- Holds a 7.5 kW motor's stator and sheds about 1.1 kW to air blown along it from behind. Datum: front face and axis.
- Stator core: 160.18 across, 180 long, front end at 36, shrunk in from the rear. A 4 × 8 pin at 130, on top, keys it.
- Ends: bracket spigot 157.96 × 5 in front; shield spigot 159.96 × 5 behind, its face at 252. Three M6 bolts each, radius 89, at 90, 211 and 329°.
- Terminal cover on top: 138 × 164, centred at 94, seat 66 up; M5 screws 125 × 151 apart.
- M5 seats 96 up, at 73, 97 and 150.
- Six leads come out on top at 27, in a 32 × 14 opening.
- Foot screw: M6 at 208, seat 99 below the axis.
- From 238 back a cowl leaves 100 each way on the centre lines, but only 91 at 66 to either side, and its corners are cut off at 45°.
- Splashed; condensation must drain. 5,000 a year.

Fins, deck, posts, bosses and opening all on one barrel suit a die casting, and 5,000 a year pays for its four slides. The fins stand in four banks, each parallel to its slide, 2.1 mm thick at the tip with 1.6° of draft, and reach 99 mm from the axis in the middle of a bank, but only 90 at its edges, where the cowl bows in. A slide also cores the opening for the leads, with 3° of draft.

The barrel is 5 mm thick round the core. The bore is 160 there and 158 in front, so the core stops on a step at 36. The fit is 0.18 tight, and stretches the barrel by 0.11%, at most 80 N/mm² in A380. When the frame is hot this grip fades, so a hole on top takes the pin.

Bore and faces are machined. A lead-in at the rear guides the core. Two 5 mm holes between the lowest fins, near the ends, drain condensation.

The part in build123d (millimetres):

```python
"""Frame."""

from math import cos, radians, sin, sqrt, tan
from build123d import *

CASING_BACK = 82
ENTRY_L, ENTRY_W = 1.5, 0.85  # 30 degree lead-in at the rear of the bore
BRACKET_L = 50
FRAME_L = 252
FRAME_R = 85
BORE_R = 80
STOP_R, EDGE = 79, 0.6  # the bore in front of the stator, which stops it; chamfer of its mouth
DRIP_D, DRIP_X, DRIP_Z = 5, 4.75, (15, FRAME_L - 15)  # condensation drains between the lowest fins
TIE_R = 89
TIE_ANGLES = (90, 211, 329)
TIE_BOSS_FRONT, TIE_BOSS_REAR, TIE_DEPTH = 11, 18, 15
FIN_ROWS, FIN_TIP, FIN_CROWN, FIN_T, FIN_DRAFT = (0, 9.5, 19, 29, 40, 51.5, 64), 99, 232, 2.1, 1.6
FIN_PADS = (27, 89)
COVER_Z = 94
COVER_W = 138
COVER_L = 164
DECK_Y = 66
COVER_SCREWS = (125, 151)
COVER_TAP = 10.5
POST_Y = 96
POST_TAP = 11.5
BLOCK_Z = 85
STUD_PITCH = 24
POSTS = [(0, BLOCK_Z - STUD_PITCH / 2), (0, BLOCK_Z + STUD_PITCH / 2), (0, 150)]  # block and earth screw
PROP_Y = 347
PROP_INSET = 7
PIN_D = 4
PIN_Z = 130
STACK_L = 180
HEAD_R = 74
LEAD_Z, LEAD_WINDOW, WINDOW_DRAFT = 27, (32, 14), 3  # the frame's window over the front winding head
BRACKET_Z = CASING_BACK
FRAME_Z = BRACKET_Z + BRACKET_L
STACK_Z = FRAME_Z + (FRAME_L - STACK_L) / 2
PROP_Z = PROP_Y - PROP_INSET - FRAME_Z
UP = (Align.CENTER, Align.CENTER, Align.MIN)
DOWN = (Align.CENTER, Align.CENTER, Align.MAX)


def polar(r, angle):
    return r * cos(radians(angle)), r * sin(radians(angle))


def around(r, angles, z=0):
    return [Rot(0, 0, a) * Pos(r, 0, z) for a in angles]


def level(x, y, z):
    """A plane that faces up, on a piece that lies on the shaft."""
    return Plane((x, y, z), x_dir=(1, 0, 0), z_dir=(0, 1, 0))


def outline(*corners):
    """A polygon; a third number rounds that corner."""
    with BuildSketch() as sketch:
        with BuildLine():
            Polyline(*[c[:2] for c in corners], close=True)
        make_face()
        for u, v, radius in (c for c in corners if len(c) == 3):
            fillet(sketch.vertices().sort_by_distance((u, v, 0))[0], radius)
    return sketch.sketch


def revolved(*corners):
    """The solid of an outline of (radius, z) about z."""
    with BuildPart() as part:
        with BuildSketch(Plane.XZ):
            add(outline(*corners))
        revolve(axis=Axis.Z)
    return part.part


def bore(profile):
    return revolved((0, profile[0][1]), *profile, (0, profile[-1][1]))


def fin(y, z0, z1, nose=8, upright=True):
    """One tapered fin along x; the outermost upright ones stand on the side fins."""
    tip = FIN_TIP - FIN_CROWN + sqrt(FIN_CROWN**2 - y**2)
    root = abs(y) if upright and abs(y) == FIN_ROWS[-1] else sqrt((BORE_R + 1)**2 - y**2)
    half = FIN_T / 2 + (tip - root) * tan(radians(FIN_DRAFT))
    with BuildPart() as part:
        with BuildSketch():
            add(outline((root, y - half), (tip, y - FIN_T / 2, 0.7), (tip, y + FIN_T / 2, 0.7), (root, y + half)))
        extrude(amount=FRAME_L)
        with BuildSketch(Plane.XZ):
            add(outline((root, z0), (tip - 8, z0 + 1), (tip + 1, z0 + nose), (tip + 1, z1 - 1.2), (root, z1)))
        extrude(amount=FIN_TIP, both=True, mode=Mode.INTERSECT)
    return part.part


def frame_casting(s=0):
    """The frame with a solid barrel; s: stock on the faces that are machined."""
    rows = sorted({side * y for y in FIN_ROWS for side in (1, -1)})
    deck = COVER_Z - COVER_L / 2 - 0.3, COVER_Z + COVER_L / 2 + 0.3
    sides = [fin(y, 1, FRAME_L - 2, upright=False) for y in rows]
    under = [fin(y, 2, FRAME_L - 3) for y in rows]
    top = [fin(y, *span) for y in rows if y for span in ((deck[0] - 4.5, deck[0], 1.3), (deck[1], FRAME_L - 3))]
    tie_x, tie_y = polar(TIE_R, TIE_ANGLES[2])
    with BuildPart() as part:
        with BuildSketch(Plane.XY.offset(-s)):
            Circle(FRAME_R)
        extrude(amount=FRAME_L + 2 * s)
        for z, length in ((-s, TIE_BOSS_FRONT + s), (FRAME_L - TIE_BOSS_REAR, TIE_BOSS_REAR + s)):
            with BuildSketch(Plane.XY.offset(z)):  # bosses for the bolts of bracket and shield
                with Locations((tie_x - 3, tie_y), (3 - tie_x, tie_y)):
                    Rectangle(20, 12)
                with Locations((0, TIE_R - 2)):
                    Trapezoid(13, 16, 88)
            extrude(amount=length)
        with BuildSketch(level(0, DECK_Y, COVER_Z)):
            Rectangle(COVER_W + 2, COVER_L)
        extrude(amount=-2)
        for side in (1, -1):
            with BuildSketch(Plane((side * (COVER_W / 2 + 1), 57.75, COVER_Z), x_dir=(0, 0, 1), z_dir=(-side, 0, 0))):
                with GridLocations(COVER_SCREWS[1], 0, 2, 1):  # bosses for the cover's screws
                    Rectangle(9.5, 12.5)
            extrude(amount=14, taper=-3)
            with BuildSketch(Plane((side * (FIN_TIP + 0.5), 0, 0), x_dir=(0, 0, 1), z_dir=(-side, 0, 0))):
                with Locations([(z, 0) for z in FIN_PADS]):  # ejector pads on the middle fin
                    SlotOverall(10, 6)
            extrude(amount=17, taper=-2)
        with Locations([level(x, POST_Y, z) for x, z in POSTS]):
            Cone(6.5, 6, 14, align=DOWN)
        with Locations(level(0, -FIN_TIP, PROP_Z)):
            Cone(6, 6.4, 17, align=UP)
        add([Rot(0, 0, 90 * k) * f for k, bank in enumerate((sides, top, sides, under)) for f in bank])
    return part.part


FRAME_MOUTH = [(STOP_R + EDGE, 0), (STOP_R, EDGE)]
FRAME_BORE = [(STOP_R, STACK_Z - FRAME_Z), (BORE_R, STACK_Z - FRAME_Z), (BORE_R, FRAME_L - ENTRY_L), (BORE_R + ENTRY_W, FRAME_L)]


def lead_window():
    """Cored; a hook draws the winding's six leads out through it"""
    with BuildPart() as window:
        with BuildSketch(level(0, FRAME_R + 1, LEAD_Z)):
            SlotOverall(*LEAD_WINDOW)
        extrude(amount=HEAD_R - FRAME_R, taper=WINDOW_DRAFT)
    return window.part


with BuildPart() as frame:
    add(frame_casting())
    add([bore(FRAME_MOUTH + FRAME_BORE), lead_window()], mode=Mode.SUBTRACT)
    with Locations(around(TIE_R, TIE_ANGLES), around(TIE_R, TIE_ANGLES, FRAME_L)):
        Hole(3, TIE_DEPTH)
    with Locations(level(0, DECK_Y, COVER_Z)), GridLocations(*COVER_SCREWS, 2, 2):
        Hole(2.5, COVER_TAP)
    with Locations([level(x, POST_Y, z) for x, z in POSTS]):
        Hole(2.5, POST_TAP)
    with Locations(level(0, -FIN_TIP, PROP_Z)):
        Hole(3, TIE_DEPTH)
    with Locations(level(0, FRAME_R, PIN_Z)):
        Hole(PIN_D / 2, 10)
    with Locations([level(DRIP_X, -FRAME_R, z) for z in DRIP_Z]):
        Hole(DRIP_D / 2, 10)

result = frame.part
```
